Design one blade of a two-blade folding propeller, 762 mm across, which turns clockwise seen from above. The datum is the blade's pivot, 29 mm from the rotor's axis.

The blade swings on a 9.97 mm steel sleeve, between two 25 mm plastic washers. They stand 9.1 mm apart, and a spring under the lower one takes up about 0.6 mm of that. Behind the root, the hub is hollowed to a 15.2 mm radius about the pivot. With the blade folded 90° either way, a stop face stands 14.3 mm from the pivot.

One rotor lifts 70 N at 2,900 rpm and 146 N at 4,200 rpm; the blade then pulls outward with about 2 kN. Blades must match closely in weight and twist. They meet pesticide, sun and 40 °C. We need 240 a year, plus spares.

Matching blades and a twisted aerofoil point to a mould, and 240 a year with spares keep one in use. Nylon with 30 % glass is stiff, and tougher than a brittle resin when a blade strikes something.

The root is 28 mm across, so it clears the stop by 0.3 mm, and 8.5 mm thick to leave the spring its travel. The bore is 10.25 mm. Recesses leave a 6 mm web between boss and rim, which avoids a thick lump that would sink. The web is 28 mm wide, so 2 kN gives 12 MPa in it. Across the bore only about 141 mm² is left: 14 MPa on average, and about three times that at the bore's edge, roughly half of what this nylon bears when damp and warm. The gate sits at the back, where its stub has 1.2 mm of room.

The web flows into the aerofoil without a step. Seen from above, the blade is widest, 61.5 mm, about 95 mm out. Twist falls from 21.5° there to 9.5° at the tip, as the air speed rises. The trailing edge is 0.8 mm thick, so that it fills. Bending at the root must still be tested.

The part in CadQuery (millimetres):

```python
"""CW blade."""

import math
import cadquery as cq

PROP_D, BLADE_PIVOT = 762, 29
BLADE_ROOT_R, BLADE_ROOT_T, BLADE_SHANK, BLADE_EYE, DRAFT = 14, 8.5, 16, 10.25, 1
ROOT_BOSS_D, ROOT_RIM, ROOT_WEB, RIM_RUN_OUT = 18, 3, 6, (9, 15)  # the web carries the blade's 2 kN; the rim runs out on it
ROOT_BLEND, ROOT_FILLET = (1, 0.45, 0.1), 0.8  # the share of the web's section in the first sections: it flows into the aerofoil without a step
BLADE_SECTIONS = [  # at even steps from root to tip: leading edge, trailing edge, twist, thickness
    (12.5, -12.5, 2, 6.2), (16, -14.5, 11, 5.6), (22.5, -22.5, 18, 5), (26.5, -31, 21, 4.5), (27, -34.5, 21.5, 4.2), (26.5, -34, 20, 4),
    (25.5, -31.5, 18, 3.8), (24, -29, 16.5, 3.6), (23, -26.5, 15, 3.5), (22, -24.5, 14, 3.3), (21, -23, 13, 3.2), (20, -21.5, 12.5, 3),
    (19.5, -20, 12, 2.9), (18.5, -18.5, 11.5, 2.7), (17.5, -17, 11, 2.5), (16.5, -15, 10.5, 2.3), (14.5, -13, 10, 2), (10.5, -11, 9.5, 1.6),
]
BLADE_STEP = (PROP_D / 2 - BLADE_PIVOT - BLADE_SHANK) / (len(BLADE_SECTIONS) - 1)
BLADE = [(BLADE_SHANK + k * BLADE_STEP, *sizes, ROOT_BLEND[k] if k < len(ROOT_BLEND) else 0) for k, sizes in enumerate(BLADE_SECTIONS)]
TRAILING_LAND, CAMBER = 0.8, 0.3  # camber in thicknesses: a rotor lifts 70 N at 2900 rpm and 146 N at 4200

NOSE_END = 1 / 16  # of the chord
NOSE_STEPS, CHORD_STEPS = [(k / 12) ** 2 for k in range(4)], [(k / 8) ** 2 for k in range(2, 9)]


def root_point(u, side):
    """The place in the web's drafted section that flows into this place of the aerofoil."""
    rise = side * ROOT_WEB / 2 * min(math.sqrt(u / NOSE_END), 1)
    along = max(u - NOSE_END, 0) / (1 - NOSE_END)
    return (1 - 2 * along) * (BLADE_ROOT_R - abs(rise) * math.tan(math.radians(DRAFT))), rise


def blade_point(row, u, side, hand):
    """At u of the chord from the leading edge: side is 1 on the back, -1 on the face, 0 on the camber line."""
    x, lead, trail, twist, thick, share = row
    half = thick * (1.48 * math.sqrt(u) - 0.63 * u - 1.76 * u**2 + 1.42 * u**3 - 0.51 * u**4) + u * TRAILING_LAND / 2
    y = lead + (trail - lead) * u
    z = y * math.tan(math.radians(twist)) + 4 * CAMBER * thick * u * (1 - u) * min(twist / 9, 1) + side * half
    root_y, root_z = root_point(u, side)
    return cq.Vector(x, hand * (y + share * (root_y - y)), z + share * (root_z - z))


def aerofoil(row, hand):
    """A section across the blade, nose toward hand * y: on each side a nose, a flank and half the trailing edge's land."""
    edges = []
    for side in (1, -1):
        for steps in (NOSE_STEPS, CHORD_STEPS):
            edges.append(cq.Edge.makeSpline([blade_point(row, u, side, hand) for u in steps], parameters=list(range(len(steps)))))
        edges.append(cq.Edge.makeLine(*(blade_point(row, 1, end, hand) for end in (side, 0))))
    return cq.Wire.assembleEdges(edges)


def blade_root_sketch(less=0, z=0):
    r, length = BLADE_ROOT_R - less, BLADE_SHANK + ROOT_RIM + less
    return (
        cq.Workplane("XY", origin=(0, 0, z))
        .moveTo(0, r)
        .threePointArc((-r, 0), (0, -r))
        .lineTo(length, -r)
        .lineTo(length, r)
        .close()
    )


hand = -1

(start, end), top, web = RIM_RUN_OUT, BLADE_ROOT_T / 2, ROOT_WEB / 2
run_out = (
    cq.Workplane("XZ")
    .polyline([(start, top), (end, web), (2 * end, web), (2 * end, top)])
    .close()
    .extrude(2 * BLADE_ROOT_R, both=True)
)
recess = (
    blade_root_sketch(ROOT_RIM, web)
    .moveTo(0, 0)
    .circle(ROOT_BOSS_D / 2)
    .extrude(top)
    .faces("<Z")
    .edges()
    .fillet(ROOT_FILLET)
    .union(run_out)
)
beyond_shank = cq.Workplane("YZ", origin=(BLADE_SHANK, 0, 0)).rect(4 * BLADE_ROOT_R, 4 * BLADE_ROOT_R).extrude(BLADE_SHANK)
eye = cq.Workplane("XY", origin=(0, 0, -top)).circle(BLADE_EYE / 2).extrude(BLADE_ROOT_T)

blade = (
    blade_root_sketch()
    .extrude(top, taper=DRAFT)
    .cut(recess)
    .cut(beyond_shank)
    .mirror("XY", union=True)
    .cut(eye)
    .union(cq.Workplane(obj=cq.Solid.makeLoft([aerofoil(row, hand) for row in BLADE])))
)

result = blade
```
